A hand-lever bench shear cuts sheet up to 160 mm wide, and brass up to 1.5 mm thick, between a level blade in the frame and one on the slide, set at 3 degrees; one design should serve both places, 2,000 a year. Each seat has a ledge 170 mm long and 8 mm deep, with three M5 countersunk screws 65 mm apart, 9 mm from the ledge; the edge must stand 18 mm from the ledge and the cutting face 8 mm from the blade's back, where the lower blade rests on M5 set screws 8 mm either side of each blade screw. The blades pass 0.08 mm apart, overlap by up to 10 mm and take 5,400 N some 250,000 times in a dry workshop, and owners have no surface grinder, so one dull edge mustn't mean a new blade.

One dull edge mustn't end the blade's life, so I make it a plain 170 x 18 x 8 mm bar that works any way round. The three holes lie on its centreline and are countersunk from both sides, which gives four usable long edges in either seat.

D2 at 60 HRC resists wear and hardens in air with little distortion. The bar is milled soft, hardened, then ground on its four long faces, because a 0.08 mm gap leaves no room for a bent blade.

The blades overlap across some of the screw heads. The countersinks are therefore 11.6 mm wide, which puts an 11.2 mm head 0.2 mm below the face. They leave 3.2 mm of steel to each edge, and the set screws still land on flat metal.

At 3 degrees the cut is 1.5 / tan 3° = 29 mm long, so the ledge sees 5,400 / (29 x 8) = 23 MPa. The blade lies against the ledge, so the screws only hold it in place.

The part in CadQuery (millimetres):

```python
"""Blade, centred on the origin, its length along x; the ledge lies at y = -9 and the blade's back at z = -4."""

import cadquery as cq

CLEAR = {3: 3.4, 5: 5.5, 8: 8.4}
SUNK_HEAD = 2.24  # ISO 10642 head, in diameters
BLADE_L, BLADE_H, BLADE_T, BLADE_PITCH = 170, 18, 8, 65  # ground square, for four sharp edges
BLADE_RECESS = 0.2
BLADE_SINK = 5 * SUNK_HEAD + 2 * BLADE_RECESS
BLADE_HOLES = [-BLADE_PITCH, 0, BLADE_PITCH]
SIDES = ("<Z", ">Z")


blade = cq.Workplane("XY").box(BLADE_L, BLADE_H, BLADE_T)
for side in SIDES:
    blade = (
        blade.faces(side)
        .workplane(origin=(0, 0, 0))
        .pushPoints([(u, 0) for u in BLADE_HOLES])
        .cskHole(CLEAR[5], BLADE_SINK, 90)
    )

result = blade
```
